In a rotary valve for solvents and molten wax, a steel rotor presses a PTFE ring onto a flat port plate. The ring's back must be sealed to the rotor, and the load spread evenly although neither face is perfect. That is this part's job; it lies between them.

From the rotor's axis: the PTFE ring runs from radius 50 to 73.5 mm, and only its outer band, from 62.5 mm outward, touches the plate. Four 4 mm dowels at radius 56 mm, 90° apart, join rotor and ring. The rotor has one port, an 8 mm wide slot centred at radius 68 mm and open to the rim, midway between two dowels. It must stay clear.

A spring pushes with 1,400 N. The stack has up to 2 mm of height for you. Temperatures reach 70 °C. Liquids are formalin, alcohol, xylene and paraffin wax. Yearly need: 500.

A flat gasket that must bear xylene at 70 °C is a job for FKM rubber. At 500 a year it is die cut from 1.5 mm sheet, which gives outline, holes and slot without a mould.

The rubber is solid, not sponge. The load on the working band is 1,400 N / 4,700 mm² = 0.3 MPa. That squeezes the sheet by only about 0.1 mm, to 1.4 mm. It evens out small errors in the faces, yet the ring cannot sink or rock much on it.

The ring shape copies the PTFE's back, from radius 50 to 73.5 mm, so the whole back is supported and sealed. Four 4 mm holes fit the dowels closely and hold the soft ring in place. The dowels, not the rubber, carry the turning force. The port is an 8 mm slot, open to the rim like the rotor's, so no edge hangs into the flow.

The model, in CadQuery:

```python
"""Port cushion."""

import cadquery as cq

PORT_R = 68
ROTOR_D = 150
SEAL_BORE = 100
SEAL_PIN_R = 56
SEAL_PIN_D = 4
LAND = (PORT_R - 5.5, PORT_R + 5.5)
CUSHION = (SEAL_BORE / 2, LAND[1])
CUSHION_T = 1.5
ROTOR_PORT = 8


def port_notch(body, width):
    """The port is open to the rim, so that the gap round the rotor drains through it."""
    rim = ROTOR_D / 2
    return (
        body.moveTo(0, PORT_R)
        .circle(width / 2)
        .extrude(CUSHION_T, combine="cut")
        .moveTo(0, (PORT_R + rim) / 2)
        .rect(width, rim - PORT_R)
        .extrude(CUSHION_T, combine="cut")
    )


cushion = cq.Workplane("XY").circle(CUSHION[1]).circle(CUSHION[0]).extrude(CUSHION_T)
cushion = port_notch(cushion, ROTOR_PORT)

seal_pins = (
    cq.Workplane("XY")
    .polarArray(SEAL_PIN_R, 45, 360, 4)
    .circle(SEAL_PIN_D / 2)
    .extrude(CUSHION_T)
)

result = cushion.cut(seal_pins)
```
